Three arm drives hang under this plate, and a control box stands on it. Places are x/y in mm, x rearwards.

- Side frames below: M8 at x 200, 305, 402; 6 mm dowels at 235, 370; y ±173.
- Drives at 30°, 150°, 270° round (53, 0): M6 at 38 and 53 out, 5 mm dowels at 27 and 64, all 19.5 left. Alignment matters. Together 5 kg; 9 N m peak each.
- Box walls: M5 from below, x -40, 100, 255, 404; y ±187.
- Panel pillars, M4: (-21, ±163), (120, ±45), (325, ±160).
- Below, M4: hood (-54; -160, -30, 100), lights (29 and 165; ±129). M3: switch (-24; 131.5 and 152.5).
- Camera at (245, 0): its lens with thumb screws, 36 wide, hangs through, and its body, 29 square, stands 8 deep in the plate. Its bracket M4 at (277, ±9).
- Glands: M20 (53, 0), M25 (188, 0). Motor cables pass 46 from (53, 0), at -2.5°, 117.5° and 237.5°; leads of the switch at (15, 174), of the lights at (120, ±108).
- Earth lead from the box: M4 (349, 140), on metal masked from the anodising.
- Filter bowl, 48 wide, drops past (403, -136).
- 200 yearly.

Frames and arm drives are located from this plate, so I mill it from one piece of 6061 and cut all the dowel seats from below in one setting. Of each dowel pair, one has a reamed hole and the other a slot that points at it, 0.03 mm wider than the pin and about 1 mm longer. The pair fixes place and angle without needing a perfect pitch.

A thickness of 20 mm sinks the M8 heads by 8.5 mm and leaves 11.5 mm under them. It also gives the dowel slots 11 mm of depth and the glands 12 mm of thread. The M5 heads are sunk from below.

A 44 mm hole lets the camera's thumb screws through and clears the corners of its body, 41 mm across, by 1.5 mm. The rear edge has a notch 52 mm wide, so the filter bowl can come off downwards. The plain cable holes are chamfered by 1 mm on both faces, since the leads would otherwise bear on a sharp edge.

CAD program (FreeCAD, mm):

```python
"""Deck."""

import math
import FreeCAD as App
import Part
from FreeCAD import Vector

UP = 1
DOWN = -1
BOTH = (1, -1)
Z_AXIS = Vector(0, 0, 1)
PITCH = {3: 0.5, 4: 0.7, 20: 1.5, 25: 1.5}
CLEARANCE = {5: 5.5, 6: 6.6, 8: 9}
COUNTERBORE = {5: 9.5, 6: 11, 8: 14}
LEAD_IN = 0.3
POINT = 0.3  # of a 118 degree drill, in diameters
DOWEL_PLAY, DOWEL_TRAVEL, DOWEL_ROOM = 0.03, 1, 11  # of each two dowels in the frame, one stands in a slot: its play across and along, and its depth
HALF = 193
LENGTH = 417
FRONT = -68
EDGE = 1
FRAME_T = 30
DECK_Z, DECK_T = 620, 20
DECK_TOP = DECK_Z + DECK_T
SHEET = 1.5
BOX_X = FRONT + SHEET
SIDE_T = 12
SWITCH_Y = 142
SWITCH_L = 31
LIGHT_X = 97
LIGHT_Y = 129
LIGHT_L = 150
AIR_Y = -136
BOWL_X = 376
BOWL_W = 52
TOP_CAMERA_X = 245
CAMERA_HOLE = 44
FEEDER_WAY_X = 188
CENTRE_X, SHOULDER_R = 53, 50
AZIMUTHS = (150, 270, 30)
CHEEK_IN = 7
CHEEK_OUT = 32


def outline(corners):
    """A face through corners."""
    return Part.Face(Part.makePolygon(corners + corners[:1]))


def turned(profile, points, way):
    """Round tools at points (x, y) of the deck's top or underside. The profile is (radius, depth); way points out of the metal."""
    corners = [(0, 0)] + profile + [(0, profile[-1][1])]
    if profile[-1][0] == 0:
        corners.pop()
    tool = outline([Vector(r, 0, -way * depth) for r, depth in corners]).revolve(Vector(0, 0, 0), Z_AXIS, 360)
    z = DECK_TOP if way == UP else DECK_Z
    return [tool.translated(Vector(x, y, z)) for x, y in points]


def tapped(m, points, way, depth, flat=False):
    """A flat hole is drilled and tapped close to its floor."""
    d = round(m - PITCH[m], 2)
    floor = depth + (1.6 if flat else 3) * PITCH[m]
    profile = [(m / 2, 0), (m / 2, depth), (d / 2, depth), (d / 2, floor)]
    if not flat:
        profile.append((0, floor + POINT * d))
    return turned(profile, points, way)


def cleared(m, points, way, depth, sunk):
    """sunk is the depth of the counterbore."""
    d, head = CLEARANCE[m], COUNTERBORE[m]
    return turned([(head / 2, 0), (head / 2, sunk), (d / 2, sunk), (d / 2, depth)], points, way)


def reamed(d, points, way, depth):
    return turned([(d / 2 + LEAD_IN, 0), (d / 2, LEAD_IN), (d / 2, depth)], points, way)


def cable_way(d, points):
    """No sharp edge meets a cable."""
    return turned([(d / 2 + EDGE, 0), (d / 2, EDGE), (d / 2, DECK_T - EDGE), (d / 2 + EDGE, DECK_T)], points, UP)


def dowel_slot(d, dowel, other):
    """A slot for one dowel in the deck's underside, pointing at the other."""
    across = (d + DOWEL_PLAY) / 2
    end_x = DOWEL_TRAVEL / 2
    side = [(across + LEAD_IN, 0), (across, LEAD_IN), (across, DOWEL_ROOM)]
    section = [Vector(-end_x, y, z) for y, z in side] + [Vector(-end_x, -y, z) for y, z in reversed(side)]
    middle = outline(section).extrude(Vector(DOWEL_TRAVEL, 0, 0))
    half = [Vector(end_x, -y, z) for y, z in [(0, 0)] + side + [(0, DOWEL_ROOM)]]
    end = outline(half).revolve(Vector(end_x, 0, 0), Z_AXIS, 180)
    slot = middle.fuse([end, end.rotated(Vector(0, 0, 0), Z_AXIS, 180)]).removeSplitter()
    angle = math.degrees(math.atan2(other[1] - dowel[1], other[0] - dowel[0]))
    slot.Placement = App.Placement(Vector(dowel[0], dowel[1], DECK_Z), App.Rotation(Z_AXIS, angle))
    return slot


def both_sides(points):
    return [(x, s * y) for s in BOTH for x, y in points]


def on_legs(x, y):
    """The point on each leg: x outward from the centre line, y along the shoulder's axis."""
    frames = [App.Placement(Vector(CENTRE_X, 0, 0), App.Rotation(Z_AXIS, a)) for a in AZIMUTHS]
    return [(p.x, p.y) for p in (frame.multVec(Vector(x, y, 0)) for frame in frames)]


LIGHT_WAYS = both_sides([(LIGHT_X + 23, LIGHT_Y - 21)])
CHEEK_MID = (CHEEK_IN + CHEEK_OUT) / 2
CHEEK_SCREWS = [p for x in (-12, 3) for p in on_legs(SHOULDER_R + x, CHEEK_MID)]
CHEEK_SLOTTED, CHEEK_ROUND = [on_legs(SHOULDER_R + x, CHEEK_MID) for x in (-23, 14)]
BRACKET_FOOT = [(TOP_CAMERA_X + 32, s * 9) for s in BOTH]
PANEL_SCREWS = both_sides([(-21, 163), (120, 45), (325, 160)])
HOOD_SCREWS = [(FRONT + 14, y) for y in (-160, -30, 100)]
SWITCH_HANGS = [(FRONT + SWITCH_L + 13, SWITCH_Y + s * 10.5) for s in BOTH]
LIGHT_SCREWS = both_sides([(LIGHT_X + s * (LIGHT_L / 2 - 7), LIGHT_Y) for s in BOTH])
FRAME_IN = HALF - FRAME_T + 10
HEAD_TAPS = both_sides([(x, FRAME_IN) for x in (200, 305, 402)])
HEAD_ROUND, HEAD_SLOTTED = [both_sides([(x, FRAME_IN)]) for x in (235, 370)]
SIDE_TAPS = both_sides([(x, HALF - SIDE_T / 2) for x in (-40, 100, 255, 404)])
CABLE_WAYS = on_legs(2, 46)
SWITCH_WAY = (15, SWITCH_Y + 32)
DECK_GLAND = [(CENTRE_X, 0)]  # grips the forearm's loom
FEEDER_GLAND = [(FEEDER_WAY_X, 0)]

DECK_SLOTS = [dowel_slot(6, *pair) for pair in zip(HEAD_SLOTTED, HEAD_ROUND)]
DECK_SLOTS += [dowel_slot(5, *pair) for pair in zip(CHEEK_SLOTTED, CHEEK_ROUND)]
DECK_HOLES = [
    *cleared(8, HEAD_TAPS, UP, DECK_T, sunk=8.5),
    *cleared(6, CHEEK_SCREWS, UP, DECK_T, sunk=6.5),
    *cleared(5, SIDE_TAPS, DOWN, DECK_T, sunk=5.5),
    *tapped(4, [(349, 140)], UP, 10),  # earth
    *tapped(20, DECK_GLAND, UP, 12, flat=True),
    *tapped(25, FEEDER_GLAND, UP, 12, flat=True),
    *cable_way(22, CABLE_WAYS),
    *cable_way(12, [SWITCH_WAY, *LIGHT_WAYS]),
    *cable_way(14, DECK_GLAND),
    *cable_way(22, FEEDER_GLAND),
    *reamed(6, HEAD_ROUND, DOWN, DECK_T),
    *reamed(5, CHEEK_ROUND, DOWN, DECK_T),
    *tapped(4, PANEL_SCREWS + BRACKET_FOOT, UP, 10),
    *tapped(4, HOOD_SCREWS + LIGHT_SCREWS, DOWN, 10),
    *tapped(3, SWITCH_HANGS, DOWN, 8),
]

deck = Part.makeBox(LENGTH - BOX_X, 2 * HALF, DECK_T, Vector(BOX_X, -HALF, DECK_Z))
deck = deck.cut(Part.makeBox(LENGTH - BOWL_X + 1, BOWL_W, DECK_T, Vector(BOWL_X, AIR_Y - BOWL_W / 2, DECK_Z)))
corners = [e for e in deck.Edges if abs(e.CenterOfMass.x - BOWL_X) < 0.01 and abs(e.Length - DECK_T) < 0.01]
deck = deck.makeFillet(12, corners)
deck = deck.makeChamfer(EDGE, [e for e in deck.Edges if e.CenterOfMass.z < DECK_Z + 0.01])
camera_hole = Part.makeCylinder(CAMERA_HOLE / 2, DECK_T, Vector(TOP_CAMERA_X, 0, DECK_Z))
deck = deck.cut(DECK_HOLES + DECK_SLOTS + [camera_hole]).removeSplitter()

result = deck
Part.show(result)
```
